Paint and thinner must be kept out of the gap under a robot's swivelling body. The seal turns with the body and wipes a fixed ring below it.

Datum: the body's underside, on the swivel axis.

- Seat: a Ø204 bore, 3 mm deep, ending at a shoulder that reaches in to Ø196.
- Track: a flat, hardened stainless ring, Ø192 to Ø211, 1.5 mm below the underside.
- That gap can stray by 0.5 mm either way.
- The body turns ±170° at up to 350°/s.
- The liquid comes from outside.

Make 400 a year.

The track is flat and lies below, so the lip must press downward, not inward as on a shaft. I have the seal moulded in FKM, which withstands hydrocarbon thinners but swells in ketones and esters.

The body is a ring 197 mm inside, 204.35 mm outside and 3 mm high, pressed into the bore against its shoulder. From its inner lower edge a lip leans outward and down. Liquid from outside gets above the lip and pushes it onto the track.

All in rubber and no larger than the bore's 204 mm, the ring would have no grip there: the track's drag could turn it and liquid could creep round behind it. So a steel ring, Ø200 to Ø202 and 2 mm high, is moulded into the middle of its body, and the outside diameter is 204.25 to 204.45 mm. The steel backs the rubber, which is squeezed against the bore. A 0.5 mm chamfer at the bore's mouth leads the ring in. The program draws rubber and steel as one solid.

Free, the lip hangs 2.3 mm below the ring. Over a 1.5 mm gap that is 0.8 mm of squeeze, and with the gap 0.5 mm off it is still 0.3 mm, or 1.3 mm the other way. The lip touches at a radius of about 103 mm, and the track runs from 96 to 105.5 mm. Rubbing speed there is 0.63 m/s.

CAD program (CadQuery, mm):

```python
"""J1 seal. Its ring sits in a bore, and its lip leans outward across the gap onto a flat face; drawn free."""

import cadquery as cq

d, od, width = 197, 204, 3
LIP_PRELOAD = 0.8  # of the axial lip at J1, whose seat strays by 0.5 at most
SEAL_PRESS = 0.35  # of the ring in its bore, on the diameter; 0.25 to 0.45 as made
DECK = 205
SKIRT_Z = DECK + 1.5

gap = SKIRT_Z - DECK

r, outer, lip = d / 2, od / 2, -gap - LIP_PRELOAD
rim = outer + SEAL_PRESS / 2
# A steel ring, 200 x 202 x 2, is moulded into the body from z = 0.5 to 2.5; it is drawn as one with the rubber
piece = (
    cq.Workplane("XZ")
    .polyline([(r, width), (r, 0), (outer + 0.5, lip), (outer + 2, lip), (r + 2.5, 0), (rim, 0), (rim, width)])
    .close()
    .revolve(360, (0, 0), (0, 1))
)

result = piece
```
